A 1.97 m plywood display board carries a 40 kg model and is lifted by handles near its ends. A rectangular frame under the board keeps it from sagging. This part is one long side of that frame.

- The frame measures 1,740 x 860 mm outside and is 60 mm high.
- It meets an end member, 30 mm wide and 60 mm high, at each corner. Two cross members 30 mm wide meet its inner face, 110 mm to one side of mid-length and 440 mm to the other.
- The board lies on top. It has 3 mm pilot holes at 260 and 780 mm either side of mid-length, 15 mm in from the frame's outer face. Screws with 8 mm heads are driven from below.
- Lift: handles 1,830 mm apart. Each side takes half of the 40 kg, at mid-span, and half of a 30 kg board, spread out. Sag under 5 mm, ignoring the board's stiffness.
- Indoor use. Six a year.

Stiffness decides the section. A 60 x 30 mm aluminium tube with 2 mm walls has a second moment of 159,500 mm⁴. With 196 N in the middle and 147 N spread over 1,830 mm it sags 2.3 + 1.1 = 3.4 mm, inside the 5 mm allowed. Stress is about 24 MPa, both at mid-length and at the screw holes nearest to it, which is low even beside welds. The tube weighs about 1.6 kg.

The tube is stock, so the work is sawing and drilling. Both ends are mitred at 45 degrees, which closes the tube's ends at the corners and gives the weld a full joint with the end members.

At each of the four fixings, a 5 mm hole in the upper wall passes the screw and a 14 mm hole in the lower wall passes its head and the driver. The screw then clamps one 2 mm wall and cannot crush the tube. Paint finishes it.

The model, in FreeCAD:

```python
"""Plinth side. The origin is on the tube's centre line, 15 mm in from one end of the frame:
mid-length is at x = 855, the frame's outer face at y = -15, and the board lies on the face at z = 30."""

import FreeCAD as App
import Part
from FreeCAD import Vector

PLINTH_L, PLINTH_H, PLINTH_B, PLINTH_WALL = 1740, 60, 30, 2
PLINTH_SCREWS = (-780, -260, 260, 780)

PLINTH_X = (PLINTH_L - PLINTH_B) / 2
length = 2 * PLINTH_X
w, h, wall = PLINTH_B, PLINTH_H, PLINTH_WALL

# Both ends are mitred at 45 degrees, with the long side at the frame's outer face
corners = [(-w / 2, -w / 2), (length + w / 2, -w / 2), (length - w / 2, w / 2), (w / 2, w / 2)]
points = [Vector(x, y, -h / 2) for x, y in corners]
bar = Part.Face(Part.makePolygon(points + points[:1])).extrude(Vector(0, 0, h))
inside = Part.makeBox(3 * length, w - 2 * wall, h - 2 * wall, Vector(-length, -w / 2 + wall, -h / 2 + wall))
tube = bar.cut(inside)

bores = [
    Part.makeCylinder(d / 2, 4, Vector(x + PLINTH_X, 0, s * h / 2), Vector(0, 0, -s))
    for x in PLINTH_SCREWS
    for s, d in ((1, 5), (-1, 14))
]

result = tube.cut(bores)
Part.show(result)
```
